- Job: spread the light of a small lamp board, so that one eye of a delivery robot's face glows as a soft ring.
- Datum: the back of the face's skin. The skin is 2.5 mm thick and has a round opening of 54.5 mm.
- The part goes in from behind and must not come out through the front. It may stand up to 1 mm proud of the face.
- The lamp board lies parallel to the skin, its lit side 10.5 mm behind the datum. The board's screw posts leave a circle of 60 mm free round the eye's axis.
- Round board posts and eye, a black collar of 77 mm bore stands on the back of the skin. It reaches 9.5 mm behind the datum, right through the wall of the nose that carries the face.
- Light must not leak sideways into the hollow face.
- Indoors and dry. Visitors will press on it with a finger.
- 40 a year.

Forty a year is bar work, so the diffuser is a round cup turned from opal acrylic rod.

A 54 mm front passes the 54.5 mm opening. Behind it a 58 mm shoulder bears on the back of the skin, where it is glued, so the cup can't come out forwards. The front stands 3 mm from the datum, 0.5 mm proud of the face. Its middle is sunk by 0.8 mm inside 40 mm, and that step draws the ring's inner edge.

The skirt runs back 10 mm and ends 0.5 mm short of the lamp board. If a hard press breaks the glue, the cup lands on the board instead of falling in. The skirt doesn't stop stray light, as opal acrylic glows sideways too. The face's black collar keeps that light out of the hollow face, and what slips through the 1 mm between collar and board goes into the nose behind. At 58 mm it clears the screw posts by 1 mm all round. The skirt's wall is 3.5 mm and the middle of the window 3.2 mm.

CAD program (FreeCAD, mm):

```python
"""Diffuser. An opal cup with a raised ring; its shoulder is glued behind the face."""

import FreeCAD as App
import Part
from FreeCAD import Vector

LEAD = 0.4  # lead-in chamfers
EYE_D = 54
EYE_RING_D = 40
DIFFUSER_D, DIFFUSER_BORE, DIFFUSER_L, DIFFUSER_FRONT = 58, 51, 10, 3  # the skirt behind the skin, and what lies before it
DIFFUSER_RECESS = 0.8


def section(points):
    """Half a turned piece's section, from (radius, z) points."""
    corners = [Vector(r, 0, z) for r, z in points]
    return Part.Face(Part.makePolygon(corners + corners[:1]))


DIFFUSER_PROFILE = [(0, DIFFUSER_FRONT - DIFFUSER_RECESS), (EYE_RING_D / 2 - DIFFUSER_RECESS, DIFFUSER_FRONT - DIFFUSER_RECESS), (EYE_RING_D / 2, DIFFUSER_FRONT),
                    (EYE_D / 2 - LEAD, DIFFUSER_FRONT), (EYE_D / 2, DIFFUSER_FRONT - LEAD), (EYE_D / 2, 0), (DIFFUSER_D / 2, 0), (DIFFUSER_D / 2, -DIFFUSER_L),
                    (DIFFUSER_BORE / 2, -DIFFUSER_L), (DIFFUSER_BORE / 2, -1), (0, -1)]

diffuser = section(DIFFUSER_PROFILE).revolve(Vector(0, 0, 0), Vector(0, 0, 1), 360)

result = diffuser
Part.show(result)
```
